Behind the back window of a robot's torso, 146 x 94 mm with round corners, two arm harnesses must plug into two fixed trunks, so that a fitter can join or part each arm with one hand; 300 robots are built a year. Each side has eight plug pairs in Mini-Fit, Micro-Fit, DF11 and JST SM housings, up to 28 mm long, and two hose unions with M9x0.75 necks, and the plugs and the bend of their leads need about 70 mm below the closed panel. The right arm's housings are a pin longer in each row than the left's, and no two pairs are alike, so that none can be swapped. The torso offers four M4 threads at (±65, ±11) mm from the window's middle, 14 mm below the panel's seat; the arm bundles are 14 mm and the trunks 16 mm across, both need strain relief, and one earth strap ends here.

The trunk's halves have to stay still while one hand pushes, so their housings snap into openings in a plate. Laser cutting makes sixteen different openings at no extra tool cost. They are 0.4 mm larger than the housings, with at least 3.5 mm of metal between them. Stainless sheet of 2 mm needs no paint, so the earth screw finds bare metal, and it takes the M3 and fine M9 threads directly.

The plate's face lies 66 mm below the screw seats on two bent legs, which leaves about 80 mm under the panel for plugs and leads. The legs carry necks for the arms' cable ties, so a pull on an arm harness ends there and not at the plugs.

A bent foot, 40 mm wide, reaches behind the plate for the trunks' ties. It makes the bracket slightly taller than the window, so the foot is hooked in first.

The part in build123d (millimetres):

```python
"""Plug bracket. The origin is on the plate's rear face, under the window's middle and 68 mm below the screw seats; +Z points at the panel, +Y up the window."""

from types import SimpleNamespace as Sizes
from build123d import *

POSE = {"left": (-50, -61, 0, -88, -5, 26, 0), "right": (58, 58, 14, 115, 65, -98, 0)}
PITCH = {2: 0.4, 2.5: 0.45, 3: 0.5, 4: 0.7, 5: 0.8, 6: 1, 8: 1.25, 16: 2}
CLEARANCE = {2: 2.2, 2.5: 2.9, 3: 3.4, 4: 4.5, 5: 5.5, 6: 6.6, 8: 9}
EARTH_SCREW = 3
BRACKET = Sizes(thick=2, bend=2, half=56, high=76, leg=32, rise=68, ear=70, seat=14, screw=4, length=10, screws=(65, 11),
                foot=40, drop=40, toe=-54, arm_tie=(30, 44), trunk_tie=(10, -58), earth=(0, -33), play=0.4, mates=3.5)
FAMILIES = {"Mini-Fit": (4.2, 1.2, 9.6), "Micro-Fit": (3, 0.9, 6.9), "DF11": (2, 2, 5), "JST SM": (2.5, 2.5, 6.5)}  # Molex, Hirose and JST housings: pitch, what the ends add, thickness
PAIRS = {"motors 1": ("Mini-Fit", 4, (16, 14.5)), "motors 2": ("Micro-Fit", 4, (39, 14.5)), "motors 3": ("Micro-Fit", 6, (16, 29)), "brakes": ("Micro-Fit", 8, (16, 0)),
         "encoders 1": ("DF11", 10, (16, -14.5)), "encoders 2": ("DF11", 8, (18, -27)), "user": ("JST SM", 4, (39, 29)), "backup": ("JST SM", 2, (39, 0))}
UNIONS = {"air 1": (39, -14.5), "air 2": (39, -29)}
UNION = Sizes(thread=9, pitch=0.75, neck=8, flats=11, front=12, back=14)


def quartered(points):
    """The places with their mirror images about both axes."""
    return sorted({(u * a, v * b) for u, v in points for a in (1, -1) for b in (1, -1)})


def on_side(side, spot):
    """A place on the plug bracket for the left or the right arm."""
    return (-spot[0] if side == "left" else spot[0], *spot[1:])


def pair_row(side, name):
    return PAIRS[name][1] + (side == "right")


def bracket_plate():
    b = BRACKET
    return plate_shape(2 * (b.half - b.thick - b.bend - 1), b.high, 3)


def bracket_cut_outs():
    with BuildSketch() as holes:
        for side in POSE:
            for name, (family, _, spot) in PAIRS.items():
                pitch, ends, thick = FAMILIES[family]
                with Locations(on_side(side, spot)):
                    RectangleRounded(pitch * pair_row(side, name) + ends + BRACKET.play, thick + BRACKET.play, 0.3)
    return holes.sketch


def bracket_threads():
    return [(EARTH_SCREW, PITCH[EARTH_SCREW], BRACKET.earth), *((UNION.thread, UNION.pitch, on_side(side, spot)) for side in POSE for spot in UNIONS.values())]


def tie_tongue(length):
    """A neck for a cable tie at the origin, with its head toward +Y and its root so far behind."""
    with BuildSketch() as tongue:
        with Locations((0, 5.5)):
            Rectangle(6, length + 5.5, align=(Align.CENTER, Align.MAX))
            SlotOverall(10, 3)
    return tongue.sketch


def bent_strip(corners, plane):
    """The bracket's section along a middle line."""
    with BuildSketch(plane) as outline:
        with BuildLine() as middle:
            FilletPolyline(*corners, radius=BRACKET.bend + BRACKET.thick / 2)
        trace(middle.line, BRACKET.thick)
    return outline.sketch


def plate_shape(wide, high, corner):
    with BuildSketch() as outline:
        RectangleRounded(wide, high, corner) if corner else Ellipse(wide / 2, high / 2)
    return outline.sketch


b, mid = BRACKET, BRACKET.thick / 2
leg, foot = b.half - mid, -b.high / 2 - 2 * b.bend - mid
with BuildPart() as bracket:
    extrude(bracket_plate(), b.thick)
    extrude(bent_strip([(-b.ear, b.rise + mid), (-leg, b.rise + mid), (-leg, mid), (leg, mid), (leg, b.rise + mid), (b.ear, b.rise + mid)], Plane.XZ), b.leg / 2, both=True)
    extrude(bent_strip([(0, mid), (foot, mid), (foot, mid - b.drop), (b.toe, mid - b.drop)], Plane.YZ), b.foot / 2, both=True)
    for way in (-1, 1):
        extrude(Plane.YZ.offset(way * leg) * Pos(*b.arm_tie) * Rot(0, 0, -90) * tie_tongue(b.arm_tie[0]), mid, both=True)
        extrude(Pos(way * b.trunk_tie[0], b.trunk_tie[1], mid - b.drop) * Rot(0, 0, 180) * tie_tongue(5), mid, both=True)
    extrude(bracket_cut_outs(), b.thick, mode=Mode.SUBTRACT)
    for d, _, spot in bracket_threads():
        with Locations(spot):
            Hole(d / 2, b.thick)
    with Locations([(u, v, b.rise) for u, v in quartered([b.screws])]):
        Hole(CLEARANCE[b.screw] / 2, b.thick)

result = bracket.part
```
